- Four rollers carry a welding boom in front of a 20 mm steel carriage plate. Each turns on an axle that sticks out of the plate, and this part steadies the axle at its root.
- Datum: the plate's front face, at the axle's seat, which is 40 mm in diameter.
- The roller's middle lies 75 mm in front of the plate, and the roller is 60 mm wide.
- Behind the roller the axle has a collar, 50 mm across, which with its shoulder takes up 20 mm. The collar must be drawn against a firm, square face.
- The plate's nearest edge is 43.5 mm from the seat's centre.
- Load at full reach: 690 x 3.47 / 0.92 = 2.6 kN from the head and about 2.4 kN from the boom's own weight, about 5 kN on a front roller.
- 120 a year.

The plate alone would hold the axle over 20 mm, with 5 kN pulling 75 mm in front of it. The axle would rock in so short a seat.

- **Length 25 mm:** this fills the gap between plate and collar, 75 - 30 - 20 mm. The seat grows from 20 to 45 mm, and the load's distance from its mouth falls from 75 to 50 mm.
- **Outside 70 mm:** the walls are 15 mm thick, and the front face carries the whole 50 mm collar with room to spare. At the plate's edge 8.5 mm remain for the weld.
- **Bore 40 mm:** in line with the plate's.

It is sawn from S355 hollow bar, so little has to be bored away, and welded to the plate. Only then is it faced and bored, together with the plate. Bored beforehand, it would shift and shrink with the weld, and the axle would not enter or would stand askew.

The model, in CadQuery:

```python
"""Boom roller boss."""

import cadquery as cq

BOOM_Y = -215
PLATE_T = 20
PLATE_BACK = -120
PLATE_FRONT = PLATE_BACK - PLATE_T
ROLLER_W = 60
SPIGOT = 40
COLLAR_T = 20
COLLAR_AT = ROLLER_W / 2 + COLLAR_T
BOOM_BOSS_D, BOOM_BOSS_L = 70, PLATE_FRONT - BOOM_Y - COLLAR_AT


result = cq.Workplane("XY").circle(BOOM_BOSS_D / 2).circle(SPIGOT / 2).extrude(BOOM_BOSS_L)
```
